The part limits a swinging arm's travel to 47.5°, signals its home position and keeps its shaft from lifting. Datum: the underside of a fixed plate, on the shaft's axis; angles are seen from above.

The 20 mm shaft passes a 29 mm opening. Its bearing's inner ring, 23.8 mm outside, ends 5 mm above the datum; the outer ring must not be touched. The shaft has a flat 9.5 mm from its axis, from 1 to 21 mm below the datum, which faces 81.5° at home. Two 4 mm pins project 7 mm down at 24 mm radius, at 107° and 188.5°. An inductive sensor, 8 mm across with 1.5 mm range on steel, is flush with the plate at 40 mm radius and 171.5°. A pulley starts 8 mm below.

The drive can push with 1.5 N m. It is dry there. 30 a year.

One lug can do both jobs: it meets the pins and passes under the sensor. The pins are 81.5° apart and the travel is 47.5°, so the lug takes up 17° each side. That makes its width 2 × 24 × sin 17° − 4 = 10 mm. It reaches 45 mm out and covers the sensor's whole face.

Steel gives the sensor its full range; aluminium would lose more than half. I mill the collar from S235 and zinc plate it. The lug is 6 mm thick and runs 1 mm below the plate and 1 mm above the pulley. At the stop it takes only 1.5 / (0.024 × cos 17°) = 65 N, square to its flank.

A neck of 23.5 mm diameter rises through the plate to the bearing, so it touches only the inner ring. The 34 mm hub gives an M3 set screw 7 mm of thread, at right angles to the lug, where it meets the shaft's flat.

The part in build123d (millimetres):

```python
"""Stop collar. Holds the shaft down on its bearings; its lug meets the stop pins and flags the home sensor.
The lug's underside lies on z = 0, 7 mm below the fixed plate's underside, and the lug points along x."""

from build123d import *

DECK_Z = (932, 935)
ARM_FOOT = (58, 60)
ARM_FOOT_Z = DECK_Z[0] - ARM_FOOT[1]
ARM_BEARING = (20, 32, 7)
DRIVE_PLATE_T = 5
DRIVE_Z = ARM_FOOT_Z - DRIVE_PLATE_T
LUG = (45, 10)
LUG_T = 6
LUG_HUB = 34
LUG_Z = DRIVE_Z - 1 - LUG_T
CUT = Mode.SUBTRACT
UP = (0, 0, 1)
FRONT = (0, -1, 0)


def facing(way, x=0, y=0, z=0):
    """A place whose z axis points that way; on a wall, its y axis is up."""
    across = (1, 0, 0) if way[2] else Vector(UP).cross(Vector(way))
    return Location(Plane((x, y, z), across, way))


def rod(d, z0, z1, mode=Mode.ADD):
    with Locations((0, 0, (z0 + z1) / 2)):
        Cylinder(d / 2, abs(z1 - z0), mode=mode)


def holes(places, d, z0, z1):
    with Locations(*places):
        rod(d, z0, z1, CUT)


length, w = LUG
with BuildPart() as collar:
    with BuildSketch() as outline:
        Circle(LUG_HUB / 2)
        with Locations((length / 2, 0)):
            RectangleRounded(length, w, 2)
        fillet(outline.vertices().filter_by_position(Axis.X, 0, LUG_HUB / 2), 3.5)
    extrude(amount=LUG_T)
    rod(ARM_BEARING[0] + 3.5, 0, ARM_FOOT_Z - LUG_Z)
    rod(ARM_BEARING[0], 0, ARM_FOOT_Z - LUG_Z, CUT)
    holes([facing(FRONT, z=LUG_T / 2)], 3, 0, LUG_HUB)

result = collar.part
```
